Background: a vertical guide rod slides through a fixed block and is pushed down by a spring. At the end of its downward travel something on the rod's top must catch it, softly, and keep the spring loaded when the assembly is off the vehicle.

Requirements, with heights from the rod's end face:
- The rod's end is Ø25 with an M10 thread in its centre, 20 mm deep.
- A polyurethane washer, 26 × 42 × 7 mm, lies round the rod in the block; its top is level with the rod's end when the rod is right down.
- The pocket round it is Ø48, and its rim stands 8 mm above the rod's end in that position. Nothing should stick out over the rim.
- Steady pull 1.9 kN, with shocks above that.
- It comes off for service. Before its screw is undone, an M10 draw bolt through the plate that carries the rod pulls the block down on the spring and takes the load off; otherwise the spring lets fly. 800 a year.

A thick disc on the rod's end does this. At Ø44 it covers the whole 42 mm washer and still clears the Ø48 pocket by 2 mm all round. It is 8 mm thick, so it ends level with the rim, and the screw has to be sunk: an Ø11 hole with a 90° countersink to Ø22.4 takes an M10 countersunk head flush.

The washer pushes up on a ring outside the screw head, so the disc bends like a dish. Across a diameter, half the load on a lever of some 5.5 mm gives about 5 N m, or roughly 20 MPa in the 8 mm section. That leaves plenty for shocks.

I turn it from C45 bar in one clamping and part it off. The upper rim has a 1 mm chamfer, the lower one 0.3 mm, so the face on the washer stays wide.

The part in build123d (millimetres):

```python
"""Rod cap. Ends the rebound, and keeps the spring loaded when the assembly is off the vehicle."""

from build123d import *

CLEAR = {3: 3.4, 4: 4.5, 5: 5.5, 6: 6.6, 8: 9, 10: 11, 12: 13.5}
SUNK_HEAD = {6: 13.44, 8: 17.92, 10: 22.4}  # ISO 10642
CAP_D = 44
CAP_T = 8


def corners(profile):
    """(radius, z) round a turned section that is given as (diameter, z) or (diameter, z, chamfer)."""
    points, out = [Vector(p[0] / 2, p[1]) for p in profile], []
    for k, p in enumerate(points):
        if len(profile[k]) == 2:
            out.append(p)
        else:
            out += [p + (points[j % len(points)] - p).normalized() * profile[k][2] for j in (k - 1, k + 1)]
    return [(p.X, p.Y) for p in out]


def half_section(profile):
    return Face(Wire.make_polygon([(r, 0, z) for r, z in corners(profile)]))


def sunk_washer(screw, outside, thickness):
    """Under a countersunk screw that is set with threadlocker."""
    head, hole = SUNK_HEAD[screw], CLEAR[screw]
    return [(hole, 0), (outside, 0, 0.3), (outside, thickness, 1), (head, thickness), (hole, thickness - (head - hole) / 2)]


ROD_CAP = sunk_washer(10, CAP_D, CAP_T)

with BuildPart() as cap:
    revolve(half_section(ROD_CAP), Axis.Z)

result = cap.part
```
